Four of these hold a gearbox down in its tray, so we need 40,000 a year. Each has one countersunk M2 x 6 screw, with a 4.5 mm head, into a boss on the tray.

Take the screw's axis as datum. The boss is 10 mm wide and reaches 5 mm outwards. Its top is level with the gearbox's rim. The rim starts 4.5 to 5 mm inwards from the screw and, on the long sides, ends at 12 mm. There a 4 mm wide drain gutter crosses the rim in line with the screw and must stay open. A stop arm sweeps past at the same height, 18 mm inwards at its nearest.

When somebody tugs the drive's cable, one clip may have to hold 50 N at the rim's outer edge. The clips sit outside and get splashed.

Boss and rim are level, so a flat piece is enough. I stamp it from 2 mm DC01 sheet and paint it against splashes.

It reaches 12 mm inwards from the screw. That covers the full width of the rim on the long sides and stays 6 mm clear of the stop arm. At 10 mm wide it matches the boss and bridges the gutter with 3 mm of rim on each side. The outer end is rounded like the boss.

The hole is 2.4 mm with a 4.7 mm countersink, so the screw's head sinks in and 0.85 mm of straight hole stays below it.

With 50 N at 5 mm from the screw, the bending moment is 250 Nmm. Even if the countersink went right through, the section would be 5.3 x 2² / 6 = 3.5 mm³. That gives 71 MPa, which mild steel carries without bending.

CAD program (CadQuery, mm):

```python
"""Clip."""

import cadquery as cq

CLIP_T = 2
CLIP_W = 10
CLIP_REACH = 12
CLIP_HOLE = 2.4
CLIP_SINK = 4.7

result = (
    cq.Workplane("XY", origin=(-CLIP_REACH, 0, 0))
    .box(CLIP_REACH + CLIP_W / 2, CLIP_W, CLIP_T, centered=(False, True, False))
    .edges("|Z and >X")
    .fillet(CLIP_W / 2 - 0.1)
    .edges("|Z and <X")
    .fillet(1.2)
    .faces(">Z")
    .workplane(origin=(0, 0, CLIP_T))
    .cskHole(CLIP_HOLE, CLIP_SINK, 90)
)
```
